Pilots open this hatch before and after every flight to reach the battery and its plug, and want to see both with it closed. It covers a recess in the side of a round drone body that flies at 200 km/h and stands in the sun.

Measured from the recess's centre, along the body:
- Recess: 130.6 mm long, 56.6 wide across the body, corners R20.3, 2 mm deep under the skin. The opening inside it is 118 x 52.
- Threads: M2 on the middle line, 62 mm to the front and 62 to the rear. The screws have 4 mm pan heads.
- Body radius, which the outside must continue: 34.6 at 57.5 behind the centre, 38.2 at 17.5 behind, 40 at 22.5 ahead, 40.2 at 52.5 ahead.

Air can suck it outwards with up to 1.9 kPa. We need 100 a year, and it must not crack when it is flexed or dropped.

The hatch has to be clear and tough, which points to PETG. Its surface curves both ways, so a flat sheet can't simply be bent in. I vacuum form it over a plug and trim the outline.

At 2 mm thick it lies flush with the skin. The outline is 130 x 56 mm with R20 corners, which leaves 0.3 mm all round for lifting it out and for scatter in the printed recess.

Suction over the whole pane is at most 1.9 kPa x 0.0073 m² = 14 N, or 7 N a screw, so two M2 screws are enough. Their holes are plain, 2.4 mm across. Conical heads would wedge the sheet apart, as the holes lie only 3 mm from its ends. The price is two small pan heads in the airstream.

The model, in build123d:

```python
"""Battery hatch.

Z runs along the body's axis towards the nose, and the recess's centre lies at Z = 117.5; Y points out through the hatch.
"""

import math
from functools import cache
from build123d import *

FORE = [(-30, 21.2), (-6, 25.4), (24, 30.2), (60, 34.6), (100, 38.2), (140, 40), (170, 40.2),
        (200, 38.7), (230, 33.5), (260, 24.4), (280, 14.2), (291, 0)]  # station, radius
OUTSIDE = 50  # a radius clear of the whole body
M2_CLEAR = 2.4
PANE_T = 2
HATCH_Z, HATCH_L, HATCH_W, HATCH_R = 117.5, 130, 56, 20
HATCH_SCREWS = (HATCH_Z - 62, HATCH_Z + 62)


def polar(radius, degrees):
    return radius * math.cos(math.radians(degrees)), radius * math.sin(math.radians(degrees))


@cache
def meridian(depth=0):
    """The fore body's outline as (radius, station), on the skin or at a depth under it."""
    points = [Vector(r, z) for z, r in FORE]
    ends = [points[1] - points[0], Vector(-1, 0)]
    curve = Edge.make_spline(points, ends)
    if not depth:
        return curve
    steps = [math.sin(math.pi / 2 * k / 30) for k in range(31)]
    inner = [curve @ s + (curve % s).rotate(Axis.Z, 90) * depth for s in steps]
    return Edge.make_spline([*inner[:-1], Vector(0, inner[-1].Y)], ends)


def on_skin(station, depth=0):
    """Radius of the fore body at a station, and the slope of its skin in degrees."""
    curve, low, high = meridian(depth), 0.0, 1.0
    for _ in range(30):
        middle = (low + high) / 2
        low, high = (middle, high) if (curve @ middle).Y < station else (low, middle)
    return (curve @ low).X, math.degrees(math.atan2((curve % low).X, (curve % low).Y))


@cache
def skin(depth=0):
    """The solid of revolution that lies a depth under the skin."""
    curve = meridian(depth)
    with BuildPart() as body:
        with BuildSketch(Plane(origin=(0, 0, 0), x_dir=(0, -1, 0), z_dir=(-1, 0, 0))):
            with BuildLine():
                add(curve)
                Polyline(curve @ 1, (0, (curve @ 0).Y), curve @ 0)
            make_face()
        revolve(axis=Axis.Z)
    return body.part


def plan(height=0):
    """A plane that faces the hatch side; its x runs along the body and its y along X."""
    return Plane(origin=(0, height, 0), x_dir=(0, 0, 1), z_dir=(0, 1, 0))


def on_crown(station):
    """A plane on the hatch side's middle line, tangent to the skin."""
    radius, slope = on_skin(station)
    return Plane(origin=(0, radius, station), x_dir=(1, 0, 0), z_dir=(0, *polar(1, -slope)))


def hatch_outline(grow=0):
    with BuildSketch() as outline:
        with Locations((HATCH_Z, 0)):
            RectangleRounded(HATCH_L + 2 * grow, HATCH_W + 2 * grow, HATCH_R + grow)
    return outline.sketch


def patch(outline, outer=None, inner=None):
    """The hatch side of the body within an outline, between two depths under the skin."""
    with BuildPart() as piece:
        with BuildSketch(plan(1)):
            add(outline)
        extrude(amount=OUTSIDE)
        if outer is not None:
            add(skin(outer), mode=Mode.INTERSECT)
        if inner is not None:
            add(skin(inner), mode=Mode.SUBTRACT)
    return piece.part


outline = hatch_outline()
screws = HATCH_SCREWS

with BuildPart() as part:
    add(patch(outline, 0, PANE_T))
    with Locations(*[on_crown(z) for z in screws]):
        Cylinder(M2_CLEAR / 2, 3 * PANE_T, mode=Mode.SUBTRACT)

result = part.part
```
